A mains circuit board stands 4 mm off the earthed steel wall of a power module. Solder joints project 1.5 mm from its underside, and two screw heads, 2.4 mm high and live at up to 400 V, project there too. Please design the insulation for the wall.

Take the board's centre as datum. The board is 218 mm long and 112 mm high. Its connector tongue runs 16 mm further to the rear, from the centre's height to 44 mm below. The wall is flat for 61 mm above and below the centre. Panels limit the length to 113.5 mm forward and 112 mm to the rear.

Six standoffs of 4.2 mm diameter rise from the wall at 104 mm forward, 20 mm rearward and 104 mm rearward, each 51 mm above and below. An earth stud stands 77 mm rearward and 51 mm below. Its terminal needs bare steel and covers 73 to 88 mm rearward, up to 47 mm below the centre. The board is cut away there, from 69 to 96 mm rearward and up to 44 mm below the centre.

The insulation must be flame-retardant and stay put for the module's life. Quantity: 50,000 a year.

The live screw heads come within 1.6 mm of earthed steel, so the whole area behind the board gets a sheet of insulation. I choose 0.4 mm PC V0 film with adhesive on one side, cut on a steel-rule die. It leaves 1.2 mm over the screw heads and lies flat on the wall, where nothing can shift it.

The film is 222 × 118 mm. It reaches 2.5 mm past the board at the front, 1.5 mm at the rear and 3 mm above and below, so a slightly misplaced film still covers the board's outer edge. Only the connector tongue runs on past the film, with 4 mm of air to the last of the wall, which is enough between mains and earth. The film also stays on the flat part of the wall.

The standoff holes are 6.5 mm for 4.2 mm posts. That leaves 1.15 mm all round, so the film can be laid by hand without catching. The rear panel sets both the holes and the shorter rear end. With 8 mm holes the film could lie 1.9 mm off, and if it reached 2.5 mm past the board at the rear too, it would end 0.5 mm from the panel and could foul it by 1.4 mm. This film ends 1.5 mm from the panel. Laid 1.15 mm to the rear it clears the panel by 0.35 mm, and laid as far forward it still covers the board's end by 0.35 mm.

At the earth stud a notch 24 mm long runs up from the lower edge to 45.5 mm below the centre. It clears the terminal by 1.5 mm above and at least 2.5 mm at the sides, more than the 1.15 mm that the film can shift, so the joint clamps on bare steel. The notch is 1.5 mm smaller than the board's own at the top and at each side. If the two were flush, a misplaced film would bare up to 1.15 mm of the board's edge there; this one still covers it.

CAD program (FreeCAD, mm):

```python
"""Liner of the mains board, here called the input board. u runs to the rear and v up; the board's centre lies at u = 159, v = 0."""

import FreeCAD as App
import Part
from FreeCAD import Vector

LINER_T, LINER_H, LINER_HOLE = 0.4, 118, 6.5
BOARD_U = (50, 268)
LINER_U = (BOARD_U[0] - 2.5, BOARD_U[1] + 1.5)                # the rear panel stands at u = 271
MOUNTS = {"Input board": [(u, v) for u in (55, 179, 263) for v in (-51, 51)],
          "Converter board": [(u, v) for u in (55, 175, 263) for v in (-51, 51)] + [(175, -26), (175, 20), (240, -1)]}     # only the input board's are used here
EARTH_NOTCH = (229.5, 253.5, -45.5)                           # 1.5 smaller than the board's own at the top and each side


def earth_notch(name, edge):
    """The corners of the notch round the earth stud, in an outline whose edge lies at v = edge."""
    u0, u1, v = EARTH_NOTCH
    return [(u0, edge), (u0, v), (u1, v), (u1, edge)] if name == "Input board" else []


def liner_outline(name):
    (u0, u1), v = LINER_U, LINER_H / 2
    return [(u0, -v), *earth_notch(name, -v), (u1, -v), (u1, v), (u0, v)]


name = "Input board"

corners = [Vector(u, v, 0) for u, v in liner_outline(name)]
outline = Part.makePolygon(corners + corners[:1])
film = Part.Face(outline).extrude(Vector(0, 0, LINER_T))
holes = [Part.makeCylinder(LINER_HOLE / 2, LINER_T, Vector(u, v, 0)) for u, v in MOUNTS[name]]
film = film.cut(holes)

result = film
Part.show(result)
```
